Lower half of a clamp that holds a quadcopter's arm tube. Two clamps, 29.5 mm apart, hold each arm. Datum: the tube's axis.

- Tube: 25 mm outside, 1 mm wall, level, with a 2.6 mm hole in its underside at the clamp's middle.
- Below: a 3 mm plate, its upper face 16 mm under the axis. It has a 2.6 mm hole under the axis and 3.2 mm holes 15 mm either side. The plate is 38 mm wide at the outer clamp.
- Above: a matching upper half, whose lower face is 0.3 mm above the axis. Two M3 screws from below draw it down with about 830 N each.
- Thrust presses the tube down on the inner clamp with 118 N and lifts it at the outer with 133 N.
- The tube's reach and roll must be fixed here, the roll within half a degree.
- Need: 2,000 a year.

Clamp force and position both go through this block, so it is aluminium 6061-T6, profiled from flat bar and faced to 6 mm.

The cradle has the tube's own 12.5 mm radius. The two screws press it with 1,660 / (25 x 6) = 11 MPa, spread over half the tube's girth. The top face stops 0.3 mm under the axis. That leaves 0.6 mm between the halves, so they close on the tube before they meet.

Position comes from a 2.5 mm dowel pressed into a 2.48 mm reamed hole under the axis. An 8 mm dowel passes through the plate, the 3.5 mm of metal under the tube and the tube's wall. In the tube's 2.6 mm hole it leaves 0.05 / 12 = 0.24 degrees of roll either way.

A width of 36 mm fits the plate and leaves 1.4 mm outside each screw hole. Between hole and cradle the wall thins to 0.9 mm, so the holes are drilled in a jig.

The model, in CadQuery:

```python
"""Half saddle. The lower half of a root clamp. Its dowel reaches down into the bottom plate and up through the tube's wall.

The origin is on the tube's axis, with z along the tube and y pointing down to the plate."""

import cadquery as cq

M3_CLEAR = 3.2
LEAD_IN, THREAD_LEAD_IN = 0.4, 0.2
DOWEL_D = 2.5
DOWEL_PRESS = 0.02
TUBE_D = 25
HUB_GAP = 32
CLAMP_PITCH = 30
SADDLE_WIDTH, SADDLE_THICK, SADDLE_GAP = 36, 6, 0.6
SADDLE_HEIGHT = (HUB_GAP - SADDLE_GAP) / 2


def saddle_outline():
    """Half a clamp about the tube's axis; the bore is that of 25 mm tube."""
    return (
        cq.Sketch()
        .push([(0, (HUB_GAP - SADDLE_HEIGHT) / 2)])
        .rect(SADDLE_WIDTH, SADDLE_HEIGHT)
        .reset()
        .circle(TUBE_D / 2, mode="s")
        .reset()
        .vertices("<Y")
        .chamfer(LEAD_IN)
        .reset()
    )


SADDLE_BACK = cq.Plane(origin=(0, HUB_GAP / 2, 0), xDir=(1, 0, 0), normal=(0, 1, 0))

seat = DOWEL_D - DOWEL_PRESS
saddle = (
    cq.Workplane("XY")
    .placeSketch(saddle_outline())
    .extrude(SADDLE_THICK / 2, both=True)
    .copyWorkplane(cq.Workplane(SADDLE_BACK))
    .pushPoints([(0, 0)])
    .cskHole(seat, DOWEL_D + 2 * THREAD_LEAD_IN, 90, depth=SADDLE_HEIGHT)
    .pushPoints([(-CLAMP_PITCH / 2, 0), (CLAMP_PITCH / 2, 0)])
    .cskHole(M3_CLEAR, M3_CLEAR + 2 * LEAD_IN, 90, depth=HUB_GAP / 2)
)

result = saddle
```
